A small servo turns a robot's head through a toothed belt, and this part carries the servo on a steel yoke and lets it move 3 mm either way along x to tension the belt. Measured from the servo's 6 mm shaft at mid-travel, the servo's face is 28.5 by 46.5 mm, centred at y +11, with M3 threads at x ±10 and y -8 and +30; the yoke has M4 threads at x 0, y -21 and +43, and a window of 34 by 47 mm centred at y +11, through which the shaft points down; and a bearing flange on the same surface comes within 26.4 mm of the shaft on one side. The belt pulls with about 90 N at full torque, the setting must be locked from above with the servo in place, and 500 are needed a year.

The servo has to slide and then stay put, which a flat plate with two slots does. I laser cut it from 2.66 mm S235 and zinc plate it.

The slots are 4.5 mm wide with 6 mm between their end centres, so an M4 screw allows the 3 mm each way. They lie at y -21 and +43, beyond both ends of the servo, where a key reaches the screws from above.

The plate is 42 by 78 mm. Its width is squeezed from two sides. At the end of its travel it still laps the 34 mm window by 1 mm on the short side, and on the other it clears the bearing flange by 2.4 mm. The 15.5 mm laps at the two ends carry the clamping.

The servo's screws enter from below, and their heads travel inside the window. The shaft hole is 10 mm, which leaves 2 mm round the shaft; the plate moves with the servo, so it needs no slot there.

The model, in FreeCAD:

```python
"""Neck plate."""

import FreeCAD as App
import Part
from FreeCAD import Vector


def corners(w, h, at=(0, 0)):
    return [(at[0] + i * w / 2, at[1] + j * h / 2) for i in (-1, 1) for j in (-1, 1)]


GAUGE_12 = 2.66
CLEAR = {3: 3.4, 4: 4.5, 5: 5.5, 6: 6.6, 8: 9}  # ISO 273 medium
NECK_SERVO_Y = 11
NECK_SERVO_SHAFT = 6
NECK_SERVO_HOLES = corners(20, 38, (0, NECK_SERVO_Y))
NECK_PLATE = (42, 78)
BELT_TAKE_UP = 3
NECK_PLATE_SCREWS = [(0, NECK_SERVO_Y - 32), (0, NECK_SERVO_Y + 32)]


def holes(points, d):
    """What a drill takes out at these points: right through."""
    return [Part.makeCylinder(d / 2, GAUGE_12 + 2, Vector(x, y, -1)) for x, y in points]


def slot(x, y, length, d):
    """A slot along x, right through, with length between the centres of its ends."""
    a, r = length / 2, d / 2
    p1, p2 = Vector(x - a, y - r, -1), Vector(x + a, y - r, -1)
    p3, p4 = Vector(x + a, y + r, -1), Vector(x - a, y + r, -1)
    wire = Part.Wire([
        Part.LineSegment(p1, p2).toShape(),
        Part.Arc(p2, Vector(x + a + r, y, -1), p3).toShape(),
        Part.LineSegment(p3, p4).toShape(),
        Part.Arc(p4, Vector(x - a - r, y, -1), p1).toShape(),
    ])
    return Part.Face(wire).extrude(Vector(0, 0, GAUGE_12 + 2))


width, height = NECK_PLATE
plate = Part.makeBox(width, height, GAUGE_12, Vector(-width / 2, NECK_SERVO_Y - height / 2, 0))
plate = plate.makeFillet(4, [e for e in plate.Edges if e.BoundBox.ZLength > GAUGE_12 / 2])

cuts = holes([(0, 0)], 2 * (NECK_SERVO_SHAFT / 2 + 2))
cuts += [slot(x, y, 2 * BELT_TAKE_UP, CLEAR[4]) for x, y in NECK_PLATE_SCREWS]
cuts += holes(NECK_SERVO_HOLES, CLEAR[3])

result = plate.cut(cuts)
Part.show(result)
```
